The middle of a small robot gripper needs a shell, 3,000 a year. Datum is the robot's tool face, z = 0.

Below, an adapter plate 68 mm across ends at z = 2.5, with a centring step 63.95 mm in diameter and 1.5 high. Above, the palm starts at z = 30.5 with the same step pointing down. Four M3 screws inside, on a 56 mm circle, pull the two together with about 6 kN in all. The shell also surrounds a 63 mm ring-shaped circuit board and a motor. A 3.8 mm lead enters at z = 14, 90° from the fingers' direction.

The gripper carries 5 kg at z = 122, in any attitude. Keep within 75 mm across.

The shell is a spacer in compression that also centres the palm on the adapter. A plain ring does both: 68 mm outside, flush with its neighbours, 64 mm bore, and 28 mm long between the two faces. It is turned from 6061-T6, so that bore and ends come out true to each other.

The 2 mm wall gives 415 mm² of section. The screws' 6 kN makes 14 MPa there. The load adds 5 × 9.81 × 120 = 5,900 N mm, which is under 1 MPa, so the clamped joint stays shut. The bore leaves 0.5 mm round the board, and small chamfers lead the steps in.

A single 6 mm hole at z = 14 takes a rubber grommet for the lead.

The model, in CadQuery:

```python
"""Gripper body."""

import cadquery as cq

GRIP_D, GRIP_BORE = 68, 64
ADAPTER_T = 4
PALM_Z = 29
GRIP_STEP = 1.5
GRIP_TURN = 45  # from the fingers to the adapter's dowel; the lead enters 45 further round
GRIP_CABLE_Z = 14


def make_gripper_body():
    z0, z1 = ADAPTER_T - GRIP_STEP, PALM_Z + GRIP_STEP
    body = (
        cq.Workplane("XY", origin=(0, 0, z0))
        .circle(GRIP_D / 2)
        .circle(GRIP_BORE / 2)
        .extrude(z1 - z0)
        .edges("%CIRCLE")
        .edges(cq.selectors.RadiusNthSelector(0))
        .chamfer(0.3)
    )
    entry = (
        cq.Workplane("YZ", origin=(GRIP_D / 2, 0, GRIP_CABLE_Z))
        .circle(6 / 2)
        .extrude(-5)
        .rotate((0, 0, 0), (0, 0, 1), GRIP_TURN + 45)
    )
    return body.cut(entry)


result = make_gripper_body()
```
